- Carries a friction lining that a vibrating ring drives round, and passes the torque up to a spring. Datum: the face that the lining is glued to, z 0.
- Lining: ring from 54 to 59 mm across, glued below.
- Shaft collar: 9.96 across; it only centres this part, which must be free to settle axially.
- Rubber sheet: 1 mm thick, bonded on top at z 2. The spring's rim, 48 across, presses on it with 175 N.
- Three screw heads under the spring, 4 across on radius 8.5 and 120 degrees apart, reach down to z 1.8, or z 1.3 if the shaft is pushed in. Their driver comes from below.
- Room: 63 mm bore, roof at z 4.8.
- Torque 0.9 N m, 150 rpm at most.
- The rim must stay flat, and its vibration should not reach the centre.
- Required: 1,000 a year.

A flat rim on a soft middle is what the job asks. The rim is 2.5 mm wide and 3.4 mm high, to stay stiff over the lining. Inside it, from 54 down to 43 mm, the web is only 0.8 mm thick and keeps the rim's vibration from the centre, which is 1.8 mm thick.

The spring presses on that web. Taken as a plain cantilever from the rim, it carries 175 N / 170 mm x 4 mm = 4.1 N mm per mm, or 39 MPa. That is little for 7075, which is light as well.

The 10 mm bore leaves 0.04 mm on the collar, so the rotor is centred but can settle. Three 5 mm holes clear the screw heads and let the driver through. The rim stands 1.4 mm above the web and encloses the rubber. The part is turned from bar; the web's groove and the holes are milled.

The part in CadQuery (millimetres):

```python
"""Rotor."""

import cadquery as cq

EDGE = 0.3  # broken edges and lead-ins
ROTOR_D, ROTOR_H, RIM_BORE = 59, 3.4, 54
ROTOR_FLOOR = 2  # top of web and centre, above the rim's underside
ROTOR_WEB_T, ROTOR_CENTRE_D, ROTOR_CENTRE_T = 0.8, 43, 1.8
ROTOR_BORE = 10  # H7: the shaft's collar centres it and lets it settle on the vibrating ring
ROTOR_HOLE = 5  # clears the head of a spring screw, and passes its driver
SPRING_SCREWS = 3
SPRING_SCREW_R = 8.5


def section(*points):
    """A half section to revolve about Z, from (diameter, z) corners."""
    return cq.Workplane("XZ").polyline([(d / 2, z) for d, z in points]).close()


def flat_ring(outside, bore):
    return cq.Workplane("XY").circle(outside / 2).circle(bore / 2)


centre = ROTOR_FLOOR - ROTOR_CENTRE_T
rotor = section(
    (ROTOR_BORE, centre), (RIM_BORE, centre), (RIM_BORE, 0), (ROTOR_D, 0), (ROTOR_D, ROTOR_H - EDGE),
    (ROTOR_D - 2 * EDGE, ROTOR_H), (RIM_BORE + 2 * EDGE, ROTOR_H), (RIM_BORE, ROTOR_H - EDGE), (RIM_BORE, ROTOR_FLOOR),
    (ROTOR_BORE + 2 * EDGE, ROTOR_FLOOR), (ROTOR_BORE, ROTOR_FLOOR - EDGE),
).revolve(360, (0, 0, 0), (0, 1, 0))
# The thin web keeps the rim's vibration from the centre
rotor = rotor.cut(flat_ring(RIM_BORE, ROTOR_CENTRE_D).extrude(ROTOR_FLOOR - ROTOR_WEB_T))
rotor = rotor.cut(
    cq.Workplane("XY")
    .polarArray(SPRING_SCREW_R, 0, 360, SPRING_SCREWS)
    .circle(ROTOR_HOLE / 2)
    .extrude(ROTOR_H)
)

result = rotor
```
